Wire wound round a motor tooth has to turn at the tooth's end without touching iron or sliding off, and this part guides it there. The tooth is 6.5 mm wide, its winding window runs from 24.2 to 36.2 mm from the motor's axis, a 2 mm hole lies in the end face at 37.7 mm, and film on both flanks stands 1.5 mm proud of that face. The finished coil rises 8.5 mm above the face and runs at about 120 °C; at one end of the motor a connection ring must be held 13 mm above the face while wires are soldered into it. A rotor of 45 mm diameter turns inside, the housing begins at 39 mm radius, and 288,000 are needed a year.

Soldering close by and a hot coil rule out ordinary nylon, and 288,000 a year pay for a mould with many cavities: the part is injection-moulded in PPS with 40% glass.

A round-topped saddle, 6.4 mm wide, fits between the two films. Its crown lies 5 mm above the iron, so the wire runs from film to saddle in one smooth half circle. A cheek on each side of the window keeps the turns in place. Both cheeks are 9 mm high, 0.5 mm more than the coil.

At the outer cheek a rest 5 mm wide rises to 13 mm and carries the connection ring, 4.5 mm clear of the wire. A 1.85 mm peg drops into the hole and locates the part until the first turns trap it.

The saddle is cored from below to a 1.2 mm wall, so it cools evenly. The cheeks and the rest have draft away from the iron.

The model, in CadQuery:

```python
"""End insulator. It sits on the end of the tooth along +y: a saddle for the wire between two cheeks, and a rest for the connection ring."""

import cadquery as cq

DRAFT = 1
TOOTH_W = 6.5
TOOTH_TIP = 24.2
TOOTH_ROOT = 36.2
PEG_Y, PEG_HOLE, PEG_D, PEG_L = 37.7, 2, 1.85, 2
LINER_T = 0.25
LINER_LAP = 1.5  # past each end of the core, between the wire and the iron's edge
CHEEK_H, CHEEK_T, INNER_CHEEK_T, INNER_CHEEK_W, OUTER_CHEEK_W, CHEEK_GAP = 9, 1.2, 1, 10, 16, 0.05
REST_W, REST_T, REST_H, INSULATOR_FOOT = 5, 1.8, 13, 1
COIL_EYE = TOOTH_W / 2 + LINER_T  # half its width, and the radius of its ends
SADDLE_R = TOOTH_W / 2 - CHEEK_GAP  # it stands between the ends of two liners
SADDLE_Z = LINER_LAP + COIL_EYE - SADDLE_R
INNER_CHEEK, OUTER_CHEEK = TOOTH_TIP - CHEEK_GAP, TOOTH_ROOT + CHEEK_GAP  # their faces toward the wire


def saddle(radius, inner, outer):
    return (
        cq.Workplane("XZ", origin=(0, inner, 0))
        .moveTo(-radius, 0)
        .lineTo(-radius, SADDLE_Z)
        .threePointArc((0, SADDLE_Z + radius), (radius, SADDLE_Z))
        .lineTo(radius, 0)
        .close()
        .extrude(inner - outer)
    )


def upright(width, thickness, height, y, taper):
    return cq.Workplane("XY", origin=(0, y, 0)).rect(width, thickness).extrude(height, taper=taper)


insulator = (
    saddle(SADDLE_R, INNER_CHEEK - INNER_CHEEK_T / 2, OUTER_CHEEK + CHEEK_T / 2)
    .union(upright(INNER_CHEEK_W, INNER_CHEEK_T, CHEEK_H, INNER_CHEEK - INNER_CHEEK_T / 2, DRAFT / 2 + 0.1))
    .union(upright(OUTER_CHEEK_W, CHEEK_T, CHEEK_H, OUTER_CHEEK + CHEEK_T / 2, DRAFT))
    .union(upright(REST_W, REST_T, REST_H, OUTER_CHEEK + REST_T / 2, DRAFT))
    .union(
        cq.Workplane("XY", origin=(0, PEG_Y - 0.1, 0))
        .box(REST_W - 1, PEG_HOLE + 0.4, INSULATOR_FOOT, centered=(True, True, False))
    )
    .union(
        cq.Workplane(
            obj=cq.Solid.makeCone(PEG_D / 2 - 0.05, PEG_D / 2, PEG_L, pnt=cq.Vector(0, PEG_Y, -PEG_L))
        )
    )
    .cut(saddle(SADDLE_R - CHEEK_T, INNER_CHEEK + CHEEK_T / 4, OUTER_CHEEK - CHEEK_T / 4))  # cored from below
)

result = insulator
```
